- Outer side of the left track frame on a wall-climbing crawler, and its bumper; 200 a year, outdoors.
- Datum (mm): x rearward from midway between the axles, z up from the steel, depth outward from the posts' ends.
- Two posts: M4 threads at x ±100, z 17.5 and 54.5; 4 mm dowels at z 27, standing 5 proud.
- Drive shaft at x 142.9, z 37: a 24 x 6 ball bearing that must float endways, held by a 15.5 mm washer that turns with the shaft and ends at depth 9.85. Bearing load 880 N forward.
- Idler axle at x −142.9, z 37: 12 across, flats 10 apart, reaching 8.5 deep, crossed by an M4 thread along x at depth 5. Adjusts 2 forward and 4 back, then stays fixed; 750 N rearward.
- Nothing may snag on the outside.

Bearing and washer together reach 9.85 mm deep, so a 10 mm plate just covers them. The bearing's seat is 6.3 mm deep, open to a 17 mm hole for the washer, and leaves the outer ring free to slide.

Milled from 6061-T6, the plate carries the belt's pull from axle to axle. Pockets from the inside leave a 2 mm skin, and eight slanted slots open them to the outside. At the slots about 106 mm² remain, so 880 N gives some 8 MPa on average. The metal behind the posts stays thick for countersunk screws and for dowel holes 6.5 mm deep.

The idler's slot is 8.7 mm deep and stays closed outside, so no axle end shows. A tension screw in the nose draws the axle forward, and a set screw from below clamps it. Ends and top have a 5 mm bevel, so that the plate glances off obstacles. The tension screw's seat lies at x −163.5, 7.5 mm inside the nose, which sinks the screw's head about 0.25 mm below the bevel. With a seat 1.5 mm shallower, the head would stand about 0.8 mm out and could snag.

CAD program (build123d, mm):

```python
"""Left plate, drawn in x and height: y here is the brief's z, and z is the depth. Lists of places give the brief's x and z."""

from build123d import *

NOSE, TAIL = ENDS = (-1, 1)
CLEAR = {2.5: 2.9, 3: 3.4, 4: 4.5, 5: 5.5}  # clearance holes
SINK = {3: 6.8, 4: 9.0, 5: 11.2}  # countersinks for ISO 10642
LEAD_IN = 0.4
DOWEL_HOLE_DEPTH = 6.5
DOWEL_SLIP = 4.02
BELT_PITCH, BELT_TEETH, PULLEY_TEETH = 9.525, 80, 20
BELT_R = 30
BELT_BACK = 2.5
WHEELBASE = (BELT_TEETH - PULLEY_TEETH) / 2 * BELT_PITCH
AXLE_X = WHEELBASE / 2
PAD_T = 4.5
AXLE_Z = BELT_R + BELT_BACK + PAD_T
PLATE_T = 10
BEVEL = 5
PLATE_LOW, PLATE_TOP, PLATE_NOSE, PLATE_TAIL, SHOULDER_X = 12.5, 63.5, -171, 163.5, 113.5
NOSE_EDGE, TAIL_EDGE, HEEL_X = (20.5, 51), (21.5, 52), (-144, 150)
ARCH_Z, ARCH_TOP_X, ARCH_FOOT_X, ARCH_R = 27.5, 66, 93, 12
SLOT_W, SLOT_SLANT, SLOT_DEPTH = 7, 45, 2.5  # the rib behind each post shows as a floor in the long slots
SLOTS = [(21.5, 43, 25), (45, 43, 25), (68.5, 43, 25), (102, 38.5, 35)]  # x, z, length between centres
PLATE_SKIN, POCKET_R = 2, 4.5
PLATE_POCKETS = [(-94, 94, 29.8, 57.5), (106, 127, 18, 55), (-129, -106, 18, 54.5)]  # x and z ranges
POST_X = 100
POST_Z = 36
POST_SCREWS = 37
DOWEL_Z = 27
AXLE_FLATS, AXLE_PLAY, AXLE_SLOT_R, AXLE_SLOT_DEPTH = 10, 0.1, 3.2, 8.7  # the flats keep the axle's threads in line with their screws
PULL, SLACK = 2, 4  # tension travel either way; each run is set to 750 N, at which 33 N lift the middle of the upper one by 3
CLAMP_IN = 4
CLAMP_THREAD = 11
TENSION_SEAT_X, TENSION_BORE = -163.5, 7.5  # sinks the tension screw's head below the nose's bevel
CAP_D = 17
SHAFT_D = 12
BEARING_D = 24
BEARING_W = 6
FLOAT = 0.3


def seat(at, out):
    """A place on a face; its z points out of the face."""
    return Plane(origin=at, z_dir=out).location


POST_SCREW_AT = [at for end in ENDS for at in ((end * POST_X, POST_Z - POST_SCREWS / 2), (end * POST_X, POST_Z + POST_SCREWS / 2))]
DOWEL_AT = [(end * POST_X, DOWEL_Z) for end in ENDS]


def windows(ranges):
    with BuildSketch() as rounded:
        for x0, x1, y0, y1 in ranges:
            with Locations(((x0 + x1) / 2, (y0 + y1) / 2)):
                RectangleRounded(x1 - x0, y1 - y0, POCKET_R)
    return rounded.sketch


def turned(profile):
    """A body of revolution about z, from points (diameter, z)."""
    with BuildPart() as body:
        with BuildSketch(Plane.XZ):
            Polygon(*[(d / 2, z) for d, z in profile], align=None)
        revolve(axis=Axis.Z)
    return body.part


def dowel_hole(diameter):
    """A blind reamed hole below z = 0, with the drill's point."""
    return turned([(0, 0), (diameter, 0), (diameter, -DOWEL_HOLE_DEPTH), (0, -DOWEL_HOLE_DEPTH - 0.3 * diameter)])


def countersunk(size, depth):
    """A countersunk clearance hole below z = 0."""
    cone = (SINK[size] - CLEAR[size]) / 2
    return turned([(0, 0), (SINK[size], 0), (CLEAR[size], -cone), (CLEAR[size], -depth), (0, -depth)])


def cut(tool, places):
    with Locations(*places):
        add(tool, mode=Mode.SUBTRACT)


def plate_outline():
    return [(HEEL_X[1], PLATE_LOW), (PLATE_TAIL, TAIL_EDGE[0]), (PLATE_TAIL, TAIL_EDGE[1]), (SHOULDER_X, PLATE_TOP),
            (-SHOULDER_X, PLATE_TOP), (PLATE_NOSE, NOSE_EDGE[1]), (PLATE_NOSE, NOSE_EDGE[0]), (HEEL_X[0], PLATE_LOW)]


def plate_blank():
    with BuildSketch() as blank:
        Polygon(*plate_outline(), (-ARCH_FOOT_X, PLATE_LOW), (-ARCH_TOP_X, ARCH_Z), (ARCH_TOP_X, ARCH_Z), (ARCH_FOOT_X, PLATE_LOW), align=None)
        fillet([v for v in blank.vertices() if abs(v.Y - ARCH_Z) < 0.1], ARCH_R)
    return blank.sketch


def axle_slot():
    with BuildSketch() as slot:
        with Locations(((SLACK - PULL) / 2 - AXLE_X, AXLE_Z)):
            RectangleRounded(SHAFT_D + PULL + SLACK, AXLE_FLATS + AXLE_PLAY, AXLE_SLOT_R)
    return slot.sketch


TENSION_SEAT = seat((TENSION_SEAT_X, AXLE_Z, PLATE_T / 2), (-1, 0, 0))


def tension_hole():
    """The tension screw's way in from the plate's nose, with a flat seat for its head."""
    depth, end = TENSION_SEAT_X - PLATE_NOSE, AXLE_X + TENSION_SEAT_X
    return turned([(0, depth), (TENSION_BORE, depth), (TENSION_BORE, 0), (CLEAR[4], 0), (CLEAR[4], end), (0, end)])


CLAMP_SEAT = seat((-AXLE_X, PLATE_LOW, 0), (0, -1, 0))
CLAMP_DEPTH = AXLE_Z - (AXLE_FLATS + AXLE_PLAY) / 2 - PLATE_LOW


def clamp_hole():
    """The set screw's way up to the axle's slot, tapped at its far end."""
    start = CLAMP_THREAD - CLAMP_DEPTH
    return turned([(0, 0), (CLEAR[4], 0), (CLEAR[4], start), (4, start), (4, -CLAMP_DEPTH - 1), (0, -CLAMP_DEPTH - 1)])


def side_slots(rows):
    with BuildSketch() as slots:
        for end in ENDS:
            for x, z, length in rows:
                with Locations((end * x, z)):
                    SlotCenterToCenter(length, SLOT_W, rotation=-end * SLOT_SLANT)
    return slots.sketch


rim = plate_outline()
beyond = [tuple(2 * Vector(*a) - Vector(*b))[:2] for a, b in ((rim[0], rim[1]), (rim[-1], rim[-2]))]
with BuildPart() as plate:
    with BuildSketch():
        Polygon(beyond[0], *rim[1:-1], beyond[1], align=None)
    extrude(amount=PLATE_T)
    chamfer(plate.edges().group_by(Axis.Z)[-1], BEVEL)
    extrude(plate_blank(), amount=PLATE_T, dir=(0, 0, 1), mode=Mode.INTERSECT)
    extrude(windows(PLATE_POCKETS), amount=PLATE_T - PLATE_SKIN, mode=Mode.SUBTRACT)
    extrude(axle_slot(), amount=AXLE_SLOT_DEPTH, mode=Mode.SUBTRACT)
    with BuildSketch(Plane.XY.offset(PLATE_T)):
        add(side_slots(SLOTS))
    extrude(amount=-SLOT_DEPTH, mode=Mode.SUBTRACT)
    depth = BEARING_W + FLOAT
    cut(turned([(0, 0), (BEARING_D + 2 * LEAD_IN, 0), (BEARING_D, LEAD_IN), (BEARING_D, depth), (CAP_D, depth), (CAP_D, PLATE_T), (0, PLATE_T)]), [(AXLE_X, AXLE_Z)])
    cut(countersunk(4, PLATE_T), [(x, z, PLATE_T) for x, z in POST_SCREW_AT])
    cut(dowel_hole(DOWEL_SLIP), [seat((x, z, 0), (0, 0, -1)) for x, z in DOWEL_AT])
    cut(tension_hole(), [TENSION_SEAT])
    cut(clamp_hole(), [Pos(0, 0, CLAMP_IN) * CLAMP_SEAT])

result = plate.part
```
